- The middle piece of an electric underwater actuator: it carries motor and thrust bearing in line, and joins the front barrel to the rear can.
- Measured from the back of the thrust bearing, forward positive:
  - bearing 24 mm outside, 15 long; then a support ring 28 x 2 mm
  - lock nut 10 mm across flats, from -3.5 mm to the bearing
  - barrel nose from +17 mm: M32 x 1 thread, then a 33 mm land with an O-ring
  - motor face at -26 mm: 28 mm body, 10 mm boss, two M2.5 holes on a 17 mm circle
  - coupling 12 mm across, between motor and bearing
  - can mouth at -6 mm: 36 mm outside, bored 32.1 mm for 11.5 mm, then tapering to 31.1 mm at 13 mm; four M3 screws through its wall, 6 mm behind the mouth, at 45° to the motor's holes
- Thrust 1 kN, peak 2 kN, both ways.
- Outside: sea water at 0.3 MPa. Inside stays dry.
- Tubes and clamps along the actuator are 36 mm; the clamps hold the barrel.
- 8 a year.

Bearing, motor boss and both tube joints must share one axis, so I turn the piece from 6061-T6 bar. It is 55 mm long and 36 mm across, flush with its neighbours.

The bearing sits in a 24 H7 bore. Its floor is relieved to 18 mm, 1 mm deep, to clear the bearing's turning ring, which leaves about 180 mm2 after the screw-head holes: 2,000/180 = 11 MPa at peak thrust. Pulling loads go through the support ring into the barrel's nose. Pushing loads go from the floor through the M32 thread into the barrel, which the clamps hold.

Behind the bearing a 14 mm bore clears the coupling and the lock nut, which is 11.5 mm over its corners. The motor screws go in from the front, through 5 mm holes, and clamp on a 5 mm wall.

At the rear, a 32 mm pilot centres the can and a 31 mm land carries the O-ring. Four blind M3 holes lie on the pilot, on the wet side of that ring, and stop short of the inner bore, so no screw opens a leak path.

The model, in FreeCAD:

```python
"""Bulkhead. z points forward, and the back of the thrust bearing lies at z = 46."""

import FreeCAD as App
import Part
from FreeCAD import Vector

PITCH = {2.5: 0.45, 3: 0.5, 4: 0.7, 5: 0.8, 6: 1, 8: 1.25, 10: 1.5, 12: 1.75, 16: 1.5}
CLEAR = {2.5: 2.9, 3: 3.4, 4: 4.5, 5: 5.5, 6: 6.6, 8: 9}
CAN_TAP = (5, 6.5)
SPIGOT_L, GROOVE_W = 12, 2.2  # length of the barrel's spigot; width of an O-ring groove
BEARING_D = 24
BEARING_Z = 46
BEARING_W = 15
LOCK_NUT_ROOM = 18
BARREL_Z = BEARING_Z + BEARING_W
MOTOR_BOSS = 10
MOTOR_PCD = 17
MOTOR_WALL = 5
HEAD_ROOM = 5
JAW_TUBE_D = 36
JAW_THREAD = 32
SUPPORT_D = 28
SUPPORT_T = 2
JAW_BARREL_Z = BARREL_Z + SUPPORT_T
JAW_MOUTH_Z = JAW_BARREL_Z + SPIGOT_L
JAW_MOTOR_Z = 20
COUPLING_ROOM = 14
JAW_CAN_Z = 40
CAN_SCREW_AT = 6
CAN_SEAL_AT = 16.5
CAN_STEP = 11
CAN_PILOT = 32
CAN_LAND = 31


def tap_drill(d):
    return {2.5: 2.05, 8: 6.8, 12: 10.2}.get(d, d - PITCH[d])


def lathe_section(outer, inner):
    """Half section of a turned piece, from its outside and its bore as (diameter, z) with z rising."""
    points = [Vector(d / 2, 0, z) for d, z in [*outer, *inner[::-1]]]
    return Part.Face(Part.makePolygon(points + points[:1]))


def blind_hole(d, tapped, drilled):
    """A tapped blind hole from z = 0 downward, with the drill's point."""
    core = tap_drill(d)
    half = lathe_section([(core, -drilled), (core, -tapped), (d, -tapped), (d, 0)], [(0, -drilled - 0.3 * core), (0, 0)])
    return half.revolve(Vector(0, 0, 0), Vector(0, 0, 1), 360)


def broken(d, z0, z1, edge=0.5):
    """A plain diameter with both edges broken."""
    return [(d - 2 * edge, z0), (d, z0 + edge), (d, z1 - edge), (d - 2 * edge, z1)]


def raised(points, z):
    return [(d, z + h) for d, h in points]


SOCKET_LAND = 4.5
SOCKET_TAP = 11.5
LAND_OVER, GROOVE_UNDER, LAND_PLAY = 1, 2.3, 0.1  # a land's diameter over its thread's, the groove's under the land's, the bore's over the land's


def socket(deep, thread):
    """The bore that takes a spigot, from its floor up to its mouth at z = 0."""
    bore = thread + LAND_OVER + LAND_PLAY
    return [(thread - 1, -deep), (thread - 1, -SOCKET_TAP), (thread, -SOCKET_TAP), (thread, -SOCKET_LAND), (bore, -SOCKET_LAND), (bore, -0.5), (bore + 1, 0)]


def groove(d, floor, z, width=GROOVE_W):
    return [(d, z - width / 2), (floor, z - width / 2), (floor, z + width / 2), (d, z + width / 2)]


def round_tube(r, z, angles):
    """Places on a tube's skin, with z outward."""
    skin = App.Placement(Vector(r, 0, z), App.Rotation(Vector(0, 1, 0), 90))
    return [App.Placement(Vector(0, 0, 0), App.Rotation(Vector(0, 0, 1), a)) * skin for a in angles]


CAN_SCREWS = (45, 135, 225, 315)
BULKHEAD = (
    [(CAN_LAND - 1, JAW_MOTOR_Z), (CAN_LAND, JAW_MOTOR_Z + 0.5), *groove(CAN_LAND, CAN_LAND - GROOVE_UNDER, JAW_CAN_Z - CAN_SEAL_AT), (CAN_LAND, JAW_CAN_Z - CAN_STEP - 0.5),
     (CAN_PILOT, JAW_CAN_Z - CAN_STEP), (CAN_PILOT, JAW_CAN_Z), *broken(JAW_TUBE_D, JAW_CAN_Z, JAW_MOUTH_Z, 0.3)],
    [(MOTOR_BOSS, JAW_MOTOR_Z), (MOTOR_BOSS, JAW_MOTOR_Z + MOTOR_WALL), (COUPLING_ROOM, JAW_MOTOR_Z + MOTOR_WALL), (COUPLING_ROOM, BEARING_Z - 1), (LOCK_NUT_ROOM, BEARING_Z - 1),
     (LOCK_NUT_ROOM, BEARING_Z), (BEARING_D, BEARING_Z), (BEARING_D, BARREL_Z - 0.5), (SUPPORT_D + 0.2, BARREL_Z - 0.5), (SUPPORT_D + 0.2, JAW_BARREL_Z - 1)]
    + raised(socket(SPIGOT_L + 1, JAW_THREAD), JAW_MOUTH_Z),
)
MOTOR_HOLES = [(0, -MOTOR_PCD / 2), (0, MOTOR_PCD / 2)]

bulkhead = lathe_section(*BULKHEAD).revolve(Vector(0, 0, 0), Vector(0, 0, 1), 360)
for x, y in MOTOR_HOLES:
    bulkhead = bulkhead.cut(Part.makeCylinder(HEAD_ROOM / 2, BEARING_Z - JAW_MOTOR_Z - MOTOR_WALL, Vector(x, y, JAW_MOTOR_Z + MOTOR_WALL)))
    bulkhead = bulkhead.cut(Part.makeCylinder(CLEAR[2.5] / 2, BEARING_Z - JAW_MOTOR_Z, Vector(x, y, JAW_MOTOR_Z)))
can_hole = blind_hole(3, *CAN_TAP)
for place in round_tube(CAN_PILOT / 2, JAW_CAN_Z - CAN_SCREW_AT, CAN_SCREWS):
    bulkhead = bulkhead.cut(can_hole.transformed(place.toMatrix()))

result = bulkhead.removeSplitter()
Part.show(result)
```
